Inside the waist of a robot arm, the leads rise through a reducer full of grease, and this fixed tube must keep the two apart. Taking the underside of the base's deck as zero and up as positive, the tube enters a 60 mm bore in the 18 mm deck from below, where four M5 threads lie on a 77 mm circle; it then passes a reducer shaft of 58 mm bore that spins at up to 1,030 rpm from 28 to 92 mm, and at 134 to 142 mm a 50 x 72 x 8 mm lip seal in the turret turns on it at up to 190°/s. A plastic cable mouth with a 44.1 mm spigot, 14 mm long, is pressed into each end, and 400 tubes are needed a year.

The seal sets the outside at 50 mm and the cable mouths set the bore at 44, which leaves a 3 mm wall. There is no load beyond the leads' rub, so the sleeve is turned from 6061-T6. Bare aluminium can wear under the lip, so its life is to be tested. The lip slides slowly: π × 0.05 m × 190/360 per second is 0.08 m/s.

The spinning shaft clears the tube by (58 − 50)/2 = 4 mm. To hold that gap, the tube is centred by a 60 mm pilot, 12 mm long, and squared by a 92 mm flange, 6 mm thick, under the deck. An O-ring groove in the pilot, 2.8 mm wide and 1.5 mm deep, stops grease from creeping down through the bore.

The tube ends at 146 mm. Its last 3 mm taper by 1.2 mm on the radius, so that the seal slides on without a cut lip.

The part in CadQuery (millimetres):

```python
"""Waist sleeve. Bolted under the base's deck, and keeps the cables out of the J1 grease."""

import cadquery as cq

LEAD = 0.8  # lead-in chamfer of bores and spigots
BREAK = 0.4  # broken edge of turned pieces
SLIP = ((65, 0.06), (100, 0.08), (200, 0.15))  # a spigot up to this diameter is so much smaller than its bore
CLEAR = {2: 2.4, 3: 3.4, 4: 4.5, 5: 5.5, 6: 6.6, 8: 9, 10: 11, 12: 13.5}

RING_DEPTH = 1.5
RING_W = 2.8
DECK_PAD_Z = 192


class SLEEVE:  # J1 cable sleeve
    od = 50
    bore = 44
    pilot = 60
    pilot_h = 12
    flange = 92
    flange_t = 6
    pcd = 77
    screw = 5
    top = 338


def spigot(d):
    return (d - next(slip for size, slip in SLIP if d <= size)) / 2


SLEEVE_TOP = SLEEVE.top - DECK_PAD_Z
SLEEVE_SECTION = [
    (SLEEVE.bore / 2 + 2 * LEAD, -SLEEVE.flange_t),
    (SLEEVE.flange / 2 - BREAK, -SLEEVE.flange_t),
    (SLEEVE.flange / 2, -SLEEVE.flange_t + BREAK),
    (SLEEVE.flange / 2, -BREAK),
    (SLEEVE.flange / 2 - BREAK, 0),
    (spigot(SLEEVE.pilot), 0),
    (spigot(SLEEVE.pilot), SLEEVE.pilot_h - LEAD),
    (spigot(SLEEVE.pilot) - LEAD, SLEEVE.pilot_h),
    (SLEEVE.od / 2, SLEEVE.pilot_h),
    (SLEEVE.od / 2, SLEEVE_TOP - 3),
    (SLEEVE.od / 2 - 1.2, SLEEVE_TOP),
    (SLEEVE.bore / 2 + LEAD, SLEEVE_TOP),
    (SLEEVE.bore / 2, SLEEVE_TOP - LEAD),
    (SLEEVE.bore / 2, -SLEEVE.flange_t + 2 * LEAD),
]

groove = (
    cq.Workplane("XY")
    .workplane(offset=(SLEEVE.pilot_h - RING_W) / 2)
    .circle(SLEEVE.pilot / 2)
    .circle(SLEEVE.pilot / 2 - RING_DEPTH)
    .extrude(RING_W)
)

sleeve = (
    cq.Workplane("XZ")
    .polyline(SLEEVE_SECTION)
    .close()
    .revolve(360, (0, 0), (0, 1))
    .cut(groove)
    .faces("<Z")
    .workplane(origin=(0, 0, -SLEEVE.flange_t))
    .polarArray(SLEEVE.pcd / 2, 45, 360, 4)
    .hole(CLEAR[SLEEVE.screw], SLEEVE.flange_t)
)

result = sleeve
```
